This part closes the motor space of a robot joint and carries the rear end of the motor shaft. Heights are from the joint's output face, angles from its side port.

The housing offers a Ø85 bore ending in a flat face at 95.5 mm, with four M4 threads on Ø100 at 45°, 135°, 225° and 315°. There is Ø113 of room above that face. The 6805 bearing (Ø37, 7 wide) starts at 92.5, and a wave spring behind it works at 1 mm height. The Ø25 shaft passes through, and its first circlip starts at 102.9.

On the back stand three posts with 6 mm M3 studs, at radius 49 and 60°, 180° and 300°. Two Ø3 dowels sit at the same radius, at 90° and 270°. A Ø10 × 10 guide bush for the brake pin sits at radius 32, 265°. Bus wires pass at 0° and motor leads at 120°. The shaft turns at 4,500 rpm. We build 9,000 a year.

The bearing has to sit true to the housing bore, and that settles how the plate is made. It is turned from 6061-T6. The Ø84.96 spigot and the Ø37.02 bearing seat both open to the front, so one chucking cuts both.

The spigot enters the housing by 3 mm. Behind it a Ø112 flange, 6.5 mm thick, lies on the housing face and ends at 102 mm, 0.9 mm short of the circlip. That thickness takes the whole 6 mm stud.

The seat is 8 mm deep: 7 for the bearing and 1 for the spring. A 1.5 mm lip with a Ø31 hole backs the spring and clears the shaft. The bearing's outer ring starts with 0.02 mm of play, so the spring can set the preload before the ring is bonded.

The bush hole goes through the full 9.5 mm, which holds the bush over nearly all its length. Two open-ended 10 mm slots let wires be laid in from the side. The motor slot cuts in to radius 35.5, over the windings.

The model, in OpenSCAD:

```openscad
// Large rear plate.

$fn = 192;

EDGE = 0.3;
LEAD_IN = 0.5;
SLIP = 0.04;
screw_clear = 4.5;
shaft_d = 25;
bearing_d = 37;
stator_d = 88;
deck_z = 95.5;  // seat of the rear plate
rear_d = 112;
rear_pcd = 100;
rear_screw_angle = 45;
pin_r = 32;  // brake pin
guide_d = 10;  // the large joints' pin runs in a hardened bush
dowel_angles = [90, 270];  // of the encoder plate
post_r = 49;
post_d = 3;
STATOR_LEDGE = 1.5;
REAR_T = 6.5;
BEARING_W = 7;
REAR_SPIGOT = 3;
PRELOAD_GAP = 1;
PIN_ANGLE = 265;
PLATE_DOWEL_D = 3;
POST_ANGLE = 60;
BUS_ANGLE = 0;
MOTOR_ANGLE = 120;
NOTCH_W = 10;

ledge_d = stator_d - 2 * STATOR_LEDGE;
rear_bearing_z = deck_z - REAR_SPIGOT;
rear_top = deck_z + REAR_T;
through = REAR_T + REAR_SPIGOT;
floor_z = rear_bearing_z + BEARING_W + PRELOAD_GAP;
seat = bearing_d + 0.02;  // the ring is bonded once its spring has set the preload
eps = 0.01;

function spot(corner) = [corner[0] / 2, corner[1]];
function toward(a, b) = (b - a) / norm(b - a);

// Radius and z of a turned outline given as [diameter, z] or [diameter, z, chamfer].
function broken(corners) = let (n = len(corners)) [
    for (k = [0 : n - 1])
        let (
            p = spot(corners[k]),
            sides = [spot(corners[(k + n - 1) % n]), spot(corners[(k + 1) % n])]
        )
        each (len(corners[k]) > 2
            ? [for (side = sides) p + toward(p, side) * corners[k][2]]
            : [p])
];

// Holes down from the top of the plate.
module drill(radius, angles, d, depth) {
    for (angle = angles)
        rotate([0, 0, angle])
            translate([radius, 0, rear_top - depth - eps])
                cylinder(d = d, h = depth + 2 * eps);
}

// Round-ended slot that runs outward from root_r.
module notch(angle, root_r, width = NOTCH_W) {
    rotate([0, 0, angle])
        translate([0, 0, rear_bearing_z - eps])
            linear_extrude(through + 2 * eps)
                hull()
                    for (x = [root_r + width / 2, root_r + 40 - width / 2])
                        translate([x, 0]) circle(d = width);
}

module rear_plate_blank() {
    rotate_extrude()
        polygon(broken([
            [seat, rear_bearing_z, LEAD_IN],
            [ledge_d - SLIP, rear_bearing_z, LEAD_IN],
            [ledge_d - SLIP, deck_z],
            [rear_d, deck_z, EDGE],
            [rear_d, rear_top, EDGE],
            [shaft_d + 6, rear_top, EDGE],
            [shaft_d + 6, floor_z],
            [seat, floor_z]
        ]));
}

difference() {
    rear_plate_blank();
    drill(rear_pcd / 2, [for (a = [0, 180], s = [1, -1]) a + s * rear_screw_angle], screw_clear, REAR_T);
    drill(post_r, [for (k = [0 : 2]) POST_ANGLE + 120 * k], post_d, REAR_T);
    drill(post_r, dowel_angles, PLATE_DOWEL_D, REAR_T);
    drill(pin_r, [PIN_ANGLE], guide_d, through);
    // ways for the bus wires and the motor leads
    notch(BUS_ANGLE, ledge_d / 2 + 1);
    notch(MOTOR_ANGLE, ledge_d / 2 - 7);
}
```
